Design the plate between a basin spout and the deck. It covers the hole and keeps splashes out of it by every route. Measure from the deck's top and the hole's centre.

- Deck hole: 35 mm.
- Shank in the hole: a 32 mm shoulder level with the deck, with a 16 mm threaded spigot rising from it. A slot 5 mm wide is open in its back, from 10.5 mm behind centre outward.
- Spout foot: flat, 33 mm wide and 21 mm deep, centred, bearing 6.5 mm above the deck.
- A 4 mm pull rod slides vertically 13 mm behind centre.

Someone may lean on the spout with 150 N, 145 mm in front of centre. The plate is seen from all sides and gets wet daily with soap and cleaners. Yearly need: 20,000.

Water can get in at three places, so the plate carries three O-ring seats. Under the rim a 1.6 mm deep groove holds a 44x2 ring, well outside the 35 mm hole. On top, a 20 mm recess 1.2 mm deep takes a 17x1.5 ring, which the spout's foot just covers. Round the rod, a 7.2 mm seat in the underside holds a 4x2 ring. The shank's slot is only 5 mm wide, so the shoulder beside it keeps that ring up. All three are squeezed 20%.

The plate is 6.5 mm thick, as the foot asks, and 53 mm across. At that size the deck clamp needs 150 x (145 - 26.5) / 26.5 = 670 N to stop the spout tipping; a smaller plate needs more.

The centre hole is 16.2 mm and the rod hole 4.2 mm. I forge the blank in CW617N brass, turn it all over, mill the seats and rod hole, then polish and nickel plate it.

The model, in OpenSCAD:

```openscad
// Spout plate.

$fn = 96;

SPIGOT_THREAD = [16, 0.75];
PLATE_D = 53;
PLATE_H = 6.5;
PLATE_EDGE = 0.4;
BASE_GROOVE = [42.6, 47.8, 1.6];  // O-ring 44x2: inside, outside, depth
ROD_SEAL = [7.2, 2.6];
SPOUT_SEAL = [20, 1.2];
ROD_Y = 13;
ROD_HOLE = 4.2;

eps = 0.01;

module plate() {
    rotate_extrude()
        polygon([
            [0, 0],
            [PLATE_D / 2, 0],
            [PLATE_D / 2, PLATE_H - PLATE_EDGE],
            [PLATE_D / 2 - PLATE_EDGE, PLATE_H],
            [0, PLATE_H]
        ]);
}

module groove() {
    translate([0, 0, -eps])
        linear_extrude(BASE_GROOVE[2] + eps)
            difference() {
                circle(d = BASE_GROOVE[1]);
                circle(d = BASE_GROOVE[0]);
            }
}

module spout_hole() {
    translate([0, 0, -eps])
        cylinder(d = SPIGOT_THREAD[0] + 0.2, h = PLATE_H + 2 * eps);
    translate([0, 0, PLATE_H - SPOUT_SEAL[1]])
        cylinder(d = SPOUT_SEAL[0], h = SPOUT_SEAL[1] + eps);
}

module rod_hole() {
    translate([0, ROD_Y, -eps]) {
        cylinder(d = ROD_HOLE, h = PLATE_H + 2 * eps);
        cylinder(d = ROD_SEAL[0], h = ROD_SEAL[1] + eps);
    }
}

difference() {
    plate();
    groove();
    spout_hole();
    rod_hole();
}
```
